A cable loom comes up the middle of a robot's turret and must be gripped there, so that its twist stays below the grip. Please design the support for the clamp.

Take the waist axis as x = y = 0 and the machined seat on the turret floor as z = 0. The seat has two M5 threads at x = 54, y = ±10, and is flat from x = 24 to 68 and y = −28 to 28. The clamp is a bought block, 40 mm wide and 16 mm high, with two M4 threads 30 mm apart. Its bore lies 28 mm from its mounting face and has to sit on the waist axis at z = 102. A guard tube of 27.5 mm radius stands round the axis up to z = 90. A servo's flank is at y = 29.

Allow for a 100 N pull at the clamp in any direction. The place is dry but greasy. Yearly need: 300.

The clamp's bore height puts its mounting face at x = 28, which just clears the guard tube. An angle bent from one strip gives that upright face and a foot on the M5 threads, with no weld.

The strip is DC01, 44 mm wide, so it backs the whole clamp and stays 7 mm off the servo. At 4 mm thick, a 100 N pull at the clamp's bore, at its worst slant, gives 10.6 N m / 117 mm³ = 91 MPa at the bend, and 11.4 N m / 88 mm³ = 129 MPa across the foot's holes. At 2 mm the bend alone would see about 360 MPa and the post would stay bent.

The inside bend radius equals the thickness. The foot's flat is 28 mm long and points away from the axis, which leaves its two 5.5 mm holes open to a key from above. The upright ends just above the clamp. Its two holes are also 5.5 mm, for M4 screws, so the clamp can be shifted a little to centre the loom.

CAD program (OpenSCAD, mm):

```openscad
// Loom post. z = 0 is the seat; x starts at the foot's free end, 64 from the waist axis, and runs toward that axis.

$fn = 96;

CLEAR_5 = 5.5;
TUB_FLOOR = 210;

BASE_CLAMP_HIGH = 28;
BASE_CLAMP_PITCH = 30;
LOOM_POST_X = BASE_CLAMP_HIGH;
POST_Z = TUB_FLOOR - 2;
LOOM_POST_SCREWS = [[54, -10], [54, 10]];
LOOM_CLAMP_Z = 310;

// The screws of a clamp.
PAIR = [BASE_CLAMP_PITCH / 2, -BASE_CLAMP_PITCH / 2];

POST_W = 44;
POST_T = 4;
POST_R = POST_T;
POST_FOOT = 28;
POST_END = LOOM_POST_X + 2 * POST_T + POST_FOOT;
POST_RISE = LOOM_CLAMP_Z - POST_Z - 2 * POST_T;
POST_LONG = POST_RISE + 9;

bend = POST_R + POST_T;

module profile() {
    // foot
    square([POST_FOOT, POST_T]);

    // bend
    translate([POST_FOOT, bend])
        intersection() {
            difference() {
                circle(bend);
                circle(POST_R);
            }
            translate([0, -bend])
                square(bend);
        }

    // upright
    translate([POST_FOOT + POST_R, bend])
        square([POST_T, POST_LONG]);
}

module screw_hole() {
    cylinder(d = CLEAR_5, h = POST_T + 1, center = true);
}

difference() {
    rotate([90, 0, 0])
        linear_extrude(POST_W, center = true)
            profile();

    for (screw = LOOM_POST_SCREWS)
        translate([POST_END - screw[0], screw[1], POST_T / 2])
            screw_hole();

    for (v = PAIR)
        translate([POST_FOOT + POST_R + POST_T / 2, v, bend + POST_RISE])
            rotate([0, -90, 0])
                screw_hole();
}
```
